A status lamp shines out through the side of a round motor housing, and this part covers its window. The housing is 71 mm in diameter with an upright axis. Its wall has an oval recess, about 44 mm wide and 14 mm high measured straight on, whose floor lies at 34.6 mm radius. In the middle of that floor is the window, 26 x 9 mm. The cover must keep out hose water and the mist of crop sprays, some of which contain solvents, and spread the light sideways, so that the pilot sees it from an angle. It sees sunlight and knocks during transport, but no other load. The yearly number is 24,000.

The cover must pass light and survive knocks, which points to polycarbonate. The grade is milky, to scatter the light, and UV-stabilised, as plain polycarbonate yellows and turns brittle in sunlight. It is injection moulded, with the parting line round the rim of the outer face, from which the edge narrows inward by 0.55 degrees a side.

The weak spot is the spray: solvents in some crop agents crack polycarbonate that is under stress. The cover carries no load, but moulding and bonding leave some stress in it. Before series production, bonded samples must therefore be wetted with the agents in use and stay free of cracks. If they crack, a milky, UV-stabilised grade of transparent polyamide 12 must take its place and pass the same test.

Both faces are round about the housing's axis, at 34.6 and 36.5 mm radius, so the wall is an even 1.9 mm. The inner face lies flat on the recess's floor. The outer face stands 1 mm proud of the housing, and the oval wraps round about 75 degrees of it. This shape alone would not spread the light, as a clear wall of even thickness passes it almost straight on. The milky plastic scatters it, so light also leaves toward the sides.

The outline is 0.15 mm smaller than the recess all round, which lets the part drop in and leaves room for glue. Round the window there is a bonding face, about 2.3 mm wide above and below and nearly 9 mm at the ends. This closed ring of adhesive is the seal, so no gasket or screw is needed.

CAD program (OpenSCAD, mm):

```openscad
// Lamp lens. Z is the housing's axis; the lens faces +X, with its middle 4 mm above the origin.

$fn = 192;

BORE_DRAFT = tan(0.55);  // the lens's edge
BASE_D = 71;
LAMP_W = 44;
LAMP_H = 14;
LAMP_Z = 4;
LAMP_SEAT = 0.9;
LAMP_PROUD = 1;

// A pad of w x h with fully round ends at start; each side grows by taper toward end.
module pad(w, h, start, end, taper = 0) {
    hull()
        for (side = [-1, 1])
            translate([side * (w - h) / 2, 0, start])
                cylinder(h = end - start, r1 = h / 2, r2 = h / 2 + taper * (end - start));
}

inner = BASE_D - 2 * LAMP_SEAT;
outer = BASE_D + 2 * LAMP_PROUD;
play = 0.15;

intersection() {
    translate([0, 0, LAMP_Z])
        rotate([90, 0, 90])
            pad(LAMP_W - 2 * play, LAMP_H - 2 * play, 24, 70, BORE_DRAFT);
    rotate_extrude()
        translate([inner / 2, -10])
            square([(outer - inner) / 2, 30]);
}
```
